A rod full of magnets stands upright beside a small stage and lifts a steel sleeve that slides round it. This part is the rod's shell. Datum: the rod's axis.

- Sleeve: bore 11 mm, moving ±13.5 mm along the rod. The two may be up to 0.35 mm off centre and must never touch.
- Contents: magnets of 8.4 mm diameter and a filler of 8 mm, 68.5 mm long in all, bonded in.
- Ends: a plug in each, with a spigot of 8.74 mm diameter and 2.4 mm length and a flange of 10 mm diameter and 0.6 mm thickness.
- Ears: the finished rod stands between two ears 75 mm apart and has to slip in from the side.
- Load: 7.5 N along the axis.
- The magnets' field must pass through the wall unchanged.
- 300 a year.

The wall lies in the magnetic gap, so it has to be thin and non-magnetic. Stainless 316 is not magnetic, and comes as thin drawn tube that only needs sawing, facing and reaming.

An outside diameter of 10 mm leaves 0.5 mm to the sleeve, and 0.15 mm when the two are 0.35 mm off centre. The 8.6 mm bore gives the magnets 0.1 mm of adhesive all round, with a wall of 0.7 mm.

Each end is reamed to 8.8 mm for 3 mm, so that the plug's spigot is centred with a 0.03 mm glue gap. The wall there is still 0.6 mm.

The length follows from the ears: 75 mm less two 0.6 mm flanges, less 0.06 mm to slip in, makes 73.74 mm. Between the spigots that leaves 68.94 mm for the 68.5 mm of contents.

The model, in build123d:

```python
"""Rod tube."""

from build123d import *

LENGTH = 84
ROD_D = 10
ROD_BORE = 8.6
EAR_T = 4.5
ROD_L = LENGTH - 2 * EAR_T
SLIP = 0.03
PLUG_D = 8.8
PLUG_L = 3
FLANGE = 0.6
TUBE_L = ROD_L - 2 * (FLANGE + SLIP)  # the plugs' flanges seat on the tube, and the rod slips between the ears
BOTH = (-1, 1)

with BuildPart() as tube:
    Cylinder(ROD_D / 2, TUBE_L)
    Hole(ROD_BORE / 2)
    with Locations(*[(0, 0, s * TUBE_L / 2) for s in BOTH]):  # reamed for the plugs
        Cylinder(PLUG_D / 2, 2 * PLUG_L, mode=Mode.SUBTRACT)

result = tube.part
```
